At the tail of a chip conveyor each of two chains turns back round its own idle wheel, on a fixed stub inside the trough's wall.
- Chain: pitch 25.4 mm, rollers 15.88 mm, 7.95 mm between plates. Its runs lie about 65.5 mm apart.
- Datum: the wall's inner face and the stub's axis. The chain's middle is 10.5 mm from the wall.
- The stub carries a hardened sleeve, 16 mm in diameter and 22 mm long, starting 3 mm from the wall between a 26 mm and a 30 mm washer. The wheel needs 0.3 mm of end float between them.
- It runs on an oil-filled bush of 16 × 22 × 15 mm, between two lip seals of 16 × 22 × 3 mm.
- Screw heads on the chain's lugs pass 16.8 mm from the axis, 18 to 28 mm from the wall.
- 9.6 rpm, both ways. A jam in reverse, shared by both chains, pulls both strands with 600 N: 1200 N on each wheel.
- Submerged in coolant with chips; greased for life. 600 a year.

Eight teeth give a pitch diameter of 25.4/sin 22.5° = 66.4 mm, the closest match to runs 65.5 mm apart; seven would give 58.5 and nine 74.3.

Wheel and hub are turned from one bar of C45. The teeth are milled and hardened against chips, and the bush's seat is ground. They are 7.2 mm wide, with bevelled tips that lead into the 7.95 mm between the plates.

The hub is 21.7 mm long, which leaves 0.3 mm of float on the 22 mm sleeve. Its 22 mm bore runs straight through and takes bush and both seals, so one diameter serves all three.

The chain runs close to the wall, so the hub stands out 3.75 mm on that side of the teeth and 10.75 mm on the other. The teeth still lie over the bush, 3.5 mm from its middle. It carries 1200/(16 × 15) = 5 N/mm² on average. So far off the middle, the load bears on only 3 × (7.5 − 3.5) = 12 mm of its length, and at the end nearer the wall the pressure reaches 2 × 1200/(16 × 12) = 12.5 N/mm². The wheel stands still in a jam, and oil-filled sintered bronze then bears about 20 N/mm², so the bush holds.

At 28 mm outside, the hub keeps a 3 mm wall round the pressed-in bush and passes the screw heads by 2.8 mm.

CAD program (OpenSCAD, mm):

```openscad
// Tail sprocket. Z = 0 is the middle of its teeth, 10.5 mm from the wall's inner face; Z points away from the wall.

$fn = 192;

eps = 0.01;
LEAD_IN = 0.5;
ROOT = 1;
WIDTH = 230;
WALL = 3;
HALF = WIDTH / 2;
INSIDE = HALF - WALL;
PITCH = 25.4;
ROLLER = 15.88;
PIN_LENGTH = 18;
SIDE_PLAY = 1.5;  // until the pins' ends run on a wall
CHAIN_X = INSIDE - SIDE_PLAY - PIN_LENGTH / 2;
TAIL_TEETH = 8;
TAIL_TIP = 74;
TOOTH_WIDTH = 7.2;
TOOTH_BEVEL = [5, 1];  // the bevel's height and depth
SEAT_PLAY = 0.25;
SEAT_ANGLE = 120;
FLANK_R = 23;
FLANK_ANGLE = 25;
TAIL_R = PITCH / 2 / sin(180 / TAIL_TEETH);
STUB_COLLAR = 2;
SLEEVE_LENGTH = 22;
THRUST_WASHER = [26, 1];
TAIL_BUSH = 22;
END_FLOAT = 0.3;
SLEEVE_X = INSIDE - STUB_COLLAR - THRUST_WASHER[1];
TAIL_HUB = SLEEVE_LENGTH - END_FLOAT;
TAIL_HUB_D = 28;
TAIL_HUB_X = SLEEVE_X - END_FLOAT / 2;
TAIL_HUB_START = CHAIN_X - TAIL_HUB_X;  // from the middle of the teeth

function step(point, heading, length) =
    [point[0] + length * cos(heading), point[1] + length * sin(heading)];

// ISO 1275 gap on a pitch radius, open toward +X: flank, roller seat, flank.
module tooth_gap(radius) {
    seat = ROLLER / 2 + SEAT_PLAY;
    outward = 180 - SEAT_ANGLE / 2;
    foot = step([radius, 0], outward, seat);
    centre = step(foot, outward, FLANK_R);
    flank_steps = 12;
    seat_steps = 32;
    // from the tip down to the seat
    flank = [for (i = [0:flank_steps])
        step(centre, FLANK_ANGLE * (1 - i / flank_steps) - SEAT_ANGLE / 2, FLANK_R)];
    top = flank[0];
    polygon(concat(
        flank,
        [for (i = [1:seat_steps - 1])
            step([radius, 0], outward + SEAT_ANGLE * i / seat_steps, seat)],
        [for (i = [flank_steps:-1:0]) [flank[i][0], -flank[i][1]]],
        [[radius + seat, -top[1]], [radius + seat, top[1]]]
    ));
}

// Half section of the disc, with bevelled teeth.
module disc_profile(inside, outside) {
    tip = outside / 2;
    half = TOOTH_WIDTH / 2;
    height = TOOTH_BEVEL[0];
    depth = TOOTH_BEVEL[1];
    polygon([
        [inside / 2, -half], [tip - height, -half], [tip, depth - half],
        [tip, half - depth], [tip - height, half], [inside / 2, half]
    ]);
}

// Half section of the bored hub, chamfered at both ends.
module hub_profile() {
    bore = TAIL_BUSH / 2;
    outer = TAIL_HUB_D / 2;
    low = TAIL_HUB_START;
    high = TAIL_HUB_START + TAIL_HUB;
    polygon([
        [bore + LEAD_IN, low], [outer - LEAD_IN, low],
        [outer, low + LEAD_IN], [outer, high - LEAD_IN],
        [outer - LEAD_IN, high], [bore + LEAD_IN, high],
        [bore, high - LEAD_IN], [bore, low + LEAD_IN]
    ]);
}

difference() {
    rotate_extrude()
        // fillets between the hub and the disc
        offset(r = -ROOT, $fn = 32) offset(delta = ROOT) {
            disc_profile((TAIL_BUSH + TAIL_HUB_D) / 2, TAIL_TIP);
            hub_profile();
        }

    // with a roller seat toward +Y
    for (i = [0:TAIL_TEETH - 1])
        rotate([0, 0, 90 + i * 360 / TAIL_TEETH])
            translate([0, 0, -TOOTH_WIDTH / 2 - eps])
                linear_extrude(height = TOOTH_WIDTH + 2 * eps)
                    tooth_gap(TAIL_R);
}
```
